Design the wall that carries the motor and the inner ends of four shafts in a model tank's left gearbox. Sizes are (y, z), y back from the output shaft and z up from the hull floor.

- Motor, 75 g, on the side away from the gears: can Ø27.7 at (58.0, 47.6), boss Ø10, M2.6 × 4 screws at (52.5, 53.3) and (63.6, 41.8)
- Pressed bushes: Ø10 at (0, 12); Ø5 at (17.8, 19.2), (36.4, 19.2) and (50.7, 32.5)
- Post spigots Ø3.7 at (27, 39.5) and (68, 33.5)
- It stands on a steel floor whose top is at z = 1.5. M2 countersunk screws come up through the floor at y = 8.7 and 57, 6.5 mm to the gear side of the wall.
- A wheel of 15.4 mm tip radius turns at (36.4, 19.2), 2.9 mm from the wall

A knock on the sprocket presses the Ø10 bush down with 196 N. Dry use; 20,000 a year.

Only 2.3 mm lies between the floor and the lowest wheel teeth, and the foot of this wall has to fit there. I stamp it from 1.2 mm DC01 steel and bend a 10.5 mm flange toward the gears. Its top is at z = 2.7, which leaves 1.1 mm under the teeth. The sheet still gives an M2 screw three turns of thread.

The wall climbs behind the gears into a round seat of 15 mm radius, so the motor's face is backed to its rim. The boss sits in a 10.1 mm hole that centres it, and the screws pass through 2.8 mm holes. Through this sheet a 4 mm screw reaches 2.8 mm into the motor.

The flange and its two screws set the plate's position. The post holes are therefore 3.9 mm, loose on the spigots. Bush seats and screw holes are made after bending, in a jig, and the plate is zinc plated.

The part in CadQuery (millimetres):

```python
"""Left inner plate."""

import math
import cadquery as cq

EDGE = 0.15  # broken edge
MODULE = 0.6
PINION = 10
FIRST_WHEEL, FIRST_PINION = 46, 15
SECOND_WHEEL = 50
SECOND_PINION = 13
THIRD_WHEEL, THIRD_PINION = 49, 37
OUTPUT_WHEEL = 27
MESHES = [
    ("output", "third", OUTPUT_WHEEL, THIRD_PINION),
    ("third", "second", THIRD_WHEEL, SECOND_PINION),
    ("second", "first", SECOND_WHEEL, FIRST_PINION),
    ("first", "motor", FIRST_WHEEL, PINION),
]
MIDDLE_AXLES = ("first", "second", "third")
OUTPUT_AT = (0, 12)
SLOPES = (22, 0, 43, 64)
POSTS = [(27, 39.5), (68, 33.5)]
MOTOR_CLOCK = 140  # where the motor's first terminal lies
SHEET, BEND_R = 1.2, 0.8  # inner plate
OUTER_SHEET = 1.5
WALL_FOOT = OUTER_SHEET + SHEET + BEND_R
FRONT, REAR = 4, 73  # ends of the floor
NOSE, NOSE_LOW, NOSE_HIGH = -9, 4.5, 24
NOSE_R, CHIN_R, CORNER_R, NOTCH_R = 3.5, 5, 1, 0.8
SHOULDER = 38  # top edge beside the hump
VALLEY = 37  # where the high motor seat begins to rise
EAR_R = 4.5
FLANGE_WIDTH = 10.5
FLOOR_HOLES = [(6.5, y) for y in (8.7, 57)]
PILOT_HOLE = 3.9
SUNK_D = 2
LONG_BUSH = (3, 5, 3.7, 6.5, 2.5)  # axles, inner plate
INNER_BUSH = (4, 10, 4.8, 11.5, 3)
BOSS_D = 10
BOSS_PLAY = 0.1
MOUNT_PITCH = 16
MOUNT_HOLE = 2.8
MOUNT_ANGLE = 6


def polar(radius, angle, about=(0, 0)):
    return about[0] + radius * math.cos(math.radians(angle)), about[1] + radius * math.sin(math.radians(angle))


def layout():
    """Each axle's place."""
    at = {"output": OUTPUT_AT}
    for (here, then, wheel, pinion), slope in zip(MESHES, SLOPES):
        at[then] = polar(MODULE * (wheel + pinion) / 2, slope, at[here])
    return at


AXLES = layout()
MOUNTS = [polar(way * MOUNT_PITCH / 2, MOTOR_CLOCK - MOUNT_ANGLE, AXLES["motor"]) for way in (1, -1)]


def tangent(point, centre, radius):
    """Where a line from point touches the upper side of a circle that lies behind it."""
    slope = math.atan2(centre[1] - point[1], centre[0] - point[0]) + math.asin(radius / math.dist(point, centre))
    return polar(radius, math.degrees(slope) + 90, centre)


def corner(y, z):
    """The wall's edge across the sheet at (y, z)."""
    return cq.selectors.NearestToPointSelector((SHEET / 2, y, z))


# A side plate above its bend: nose, an ear for the front post, and a hump that carries the high motor
ear, seat = POSTS[0], AXLES["motor"]
seat_r = REAR - seat[0]
ear_foot = ear[0] + math.sqrt(EAR_R**2 - (ear[1] - SHOULDER) ** 2)

wall = (
    cq.Workplane("YZ")
    .moveTo(FRONT, WALL_FOOT)
    .lineTo(REAR, WALL_FOOT)
    .lineTo(REAR, seat[1])
    .threePointArc((seat[0], seat[1] + seat_r), tangent((VALLEY, SHOULDER), seat, seat_r))
    .lineTo(VALLEY, SHOULDER)
    .lineTo(ear_foot, SHOULDER)
    .threePointArc((ear[0], ear[1] + EAR_R), tangent((NOSE, NOSE_HIGH), ear, EAR_R))
    .lineTo(NOSE, NOSE_HIGH)
    .lineTo(NOSE, NOSE_LOW)
    .lineTo(FRONT, NOSE_LOW)
    .close()
    .extrude(SHEET)
)
for y, z, radius in [
    (ear_foot, SHOULDER, CORNER_R),
    (VALLEY, SHOULDER, CORNER_R),
    (NOSE, NOSE_HIGH, NOSE_R),
    (NOSE, NOSE_LOW, CHIN_R),
    (FRONT, NOSE_LOW, NOTCH_R),
]:
    wall = wall.edges(corner(y, z)).fillet(radius)

# Bush seats, post holes, motor boss and motor mounts
for places, d in [
    ([AXLES[axle] for axle in MIDDLE_AXLES], LONG_BUSH[1]),
    ([OUTPUT_AT], INNER_BUSH[1]),
    (POSTS, PILOT_HOLE),
    ([AXLES["motor"]], BOSS_D + BOSS_PLAY),
    (MOUNTS, MOUNT_HOLE),
]:
    wall = wall.cut(cq.Workplane("YZ").pushPoints(places).circle(d / 2).extrude(SHEET))

# Bend and floor
centre = (-BEND_R, WALL_FOOT)
floor = (
    cq.Workplane("XZ", origin=(0, FRONT, 0))
    .moveTo(SHEET, WALL_FOOT)
    .threePointArc(polar(BEND_R + SHEET, -45, centre), (-BEND_R, OUTER_SHEET))
    .lineTo(-FLANGE_WIDTH, OUTER_SHEET)
    .lineTo(-FLANGE_WIDTH, OUTER_SHEET + SHEET)
    .lineTo(-BEND_R, OUTER_SHEET + SHEET)
    .threePointArc(polar(BEND_R, -45, centre), (0, WALL_FOOT))
    .close()
    .extrude(FRONT - REAR)
    .faces("<X")
    .edges("|Z")
    .fillet(CORNER_R)
)

# The floor's holes are countersunk from below
result = (
    wall.union(floor)
    .copyWorkplane(cq.Workplane("YX", origin=(0, 0, OUTER_SHEET)))
    .pushPoints([(y, -x) for x, y in FLOOR_HOLES])
    .cskHole(SUNK_D, SUNK_D + 2 * EDGE, 90, depth=SHEET)
)
```
